- Covers the battery and controllers of a pallet truck; one person lifts it off without tools.
- Datum: centre line, at the top of the chassis walls, X 0 at the front face of the mast guard.
- It rests on cross walls at X −3 to 12 and X 229 to 244, and on a bar from X 342.
- Side rails: inner faces at y ±380, rising from 14 above the datum at the rear to 48 at X 382.
- The hood starts at X 385, 87 high in the middle and 44 at its edges.
- A fixed conduit of 20 rises at X 302, y 366.
- A gantry stands over the lid: posts at X 251 to 371 with inner faces at y ±400, and a cross part that starts 250 above the datum.
- The tiller stands in front, its head from about X 545 and 20 to 363 above the datum. A hand swings it down forward, below the datum; a gas spring raises it again.
- A rubber pocket pull, 30 deep, clips into a window of 110 across by 50 along.
- Spilled drinks and a resting hand; nobody stands on it.
- Yearly need: 150.

The lid must be light, insulating and shaped to meet the hood, so it is 3 mm ABS, thermoformed over one mould. Its weight and its turned-down edges hold it in place without screws.

The surface is crowned across and rises forward, from about 20 to 85 mm above the walls. It meets the hood's height, sheds spills toward the sides and is stiffer than a flat sheet. At y ±376 it leaves 4 mm to each rail, and it starts about 5 mm in front of the guard.

The gaps beside the rails and the notch are open below. From a plain crown a spill would run off the sides and drip into the box, and at y −375 it would fall straight onto the charging lugs. So a ridge 8 mm high runs along y ±335, from the front edge to the rear. The lid falls about 40 mm rearward there, and the gutter inside each ridge, about 5 mm deep at the front and 7 mm at the rear, leads a spill off over the rear wall. The ridges are 32 mm wide, which leaves 2 mm to the notch. At half that width their crests would be rounded to 1.6 mm, too tight for a 3 mm sheet to follow.

What lands outside the crests, on the last 41 mm of each side, still drips inside. The designer of the charging contacts is asked for a rubber cap on each of the two lugs, 18 mm wide and 27 mm deep inside and closed round its cable, to take those drops.

The conduit cannot be moved, so a 26 mm notch is routed in from the edge beside it. The lid lifts about 95 mm, over the hood's height, and shifts 22 mm sideways, which leaves 2 mm to the conduit and 2 mm to the opposite gantry post. Then it comes away forward under the gantry, while the other hand holds the tiller down, out of its way. The pull's window, with 12 mm corners, is routed near the middle of the length, so the lid hangs level from one hand.

The model, in CadQuery:

```python
"""Battery lid. Here x = 0 is the fork heel and z = 0 the floor; the brief's datum lies at x = 218, z = 880."""

import math
import cadquery as cq

UP = cq.Vector(0, 0, 1)
HALF = 400
BODY_TOP = 880
SIDE_X = (170, 600)
COVER_T, TRIM = 3, 0.1
LID_X, LID_HALF, LID_NOTCH = (223, 600), 376, 26
PULL_X = 412
PULL_SIZE = (50, 110)
PULL_R = 12
LID_ROWS = ((230, 889, 899), (250, 892, 904), (330, 903, 921), (420, 912, 937), (510, 919, 952), (600, 925, 966),
            (630, 927, 970))  # x, z at the edge, z at the crown
CONDUIT_AT = (520, 366)
RIDGE_Y, RIDGE_W, RIDGE_H = 335, 32, 8  # one along each side leads a spill off over the rear wall


def blend(points, steps):
    """Points on the cubic B-spline of a control polygon."""
    p = [points[0] * 2 - points[1], *points, points[-1] * 2 - points[-2]]
    spots = [(i, k / steps) for i in range(len(p) - 3) for k in range(steps)] + [(len(p) - 4, 1.0)]
    return [(p[i] * (1 - t) ** 3 + p[i + 1] * (3 * t ** 3 - 6 * t * t + 4) + p[i + 2] * (3 * (t + t * t - t ** 3) + 1) + p[i + 3] * t ** 3) / 6
            for i, t in spots]


def smooth_net(rows, steps_across, steps_along):
    columns = [blend(list(c), steps_across) for c in zip(*rows)]
    return [blend(list(r), steps_along) for r in zip(*columns)]


def lofted_face(net):
    wires = [cq.Wire.assembleEdges([cq.Edge.makeSpline(row, parameters=list(range(len(row))))]) for row in net]
    return next(f for f in cq.Solid.makeLoft(wires).Faces() if f.geomType() == "BSPLINE")


def wall_behind(face, outward):
    return face.thicken(-math.copysign(COVER_T, face.normalAt().dot(outward)))


def ridge(y):
    """How far the spill ridges stand above the crown at y."""
    return RIDGE_H * math.cos(math.pi * min(abs(abs(y) - RIDGE_Y) / RIDGE_W, 0.5)) ** 2


def lid_face():
    def row(x, edge, crown):
        half = [(LID_HALF + 2, BODY_TOP - 25), (LID_HALF, BODY_TOP - 5), (LID_HALF - 2, edge - 2),
                *[(y, crown - (crown - edge) * (y / LID_HALF) ** 2) for y in (LID_HALF - 16, 280, 140)]]
        return [cq.Vector(x, y, min(z, max(edge, crown))) for y, z in [*half, (0, crown), *[(-y, z) for y, z in half[::-1]]]]

    rows = [row(*r) for r in LID_ROWS]
    rear = [[cq.Vector(LID_X[0] - back, p.y * width, BODY_TOP - 25 + (p.z - BODY_TOP + 25) * height) for p in rows[0]]
            for back, width, height in ((1.5, 0.92, 0.2), (0, 0.96, 0.7))]
    net = smooth_net(rear + rows, 3, 12)  # close enough across for the ridges
    # Raised by their own y, the points keep the ridges straight over the rear corner, where the net narrows
    return lofted_face([[p + UP * ridge(p.y) for p in points] for points in net])


def lid_notch():
    x, y = CONDUIT_AT
    return (
        cq.Workplane("XY", origin=(x, y - LID_NOTCH / 2, BODY_TOP))
        .box(LID_NOTCH, HALF - y + LID_NOTCH / 2, 80, centered=(True, False, False))
        .edges("|Z and <Y")
        .fillet(10)
    )


def lid_window():
    return (
        cq.Workplane("XY", origin=(PULL_X, 0, BODY_TOP))
        .rect(*PULL_SIZE)
        .extrude(80)
        .edges("|Z")
        .fillet(PULL_R)
    )


bounds = cq.Workplane("XY", origin=(SIDE_X[0], 0, BODY_TOP + TRIM)).box(
    LID_X[1] - SIDE_X[0], 2 * HALF, 1000 - BODY_TOP - TRIM, centered=(False, True, False)
)

result = (
    cq.Workplane(obj=wall_behind(lid_face(), UP))
    .intersect(bounds)
    .cut(lid_notch())
    .cut(lid_window())
)
```
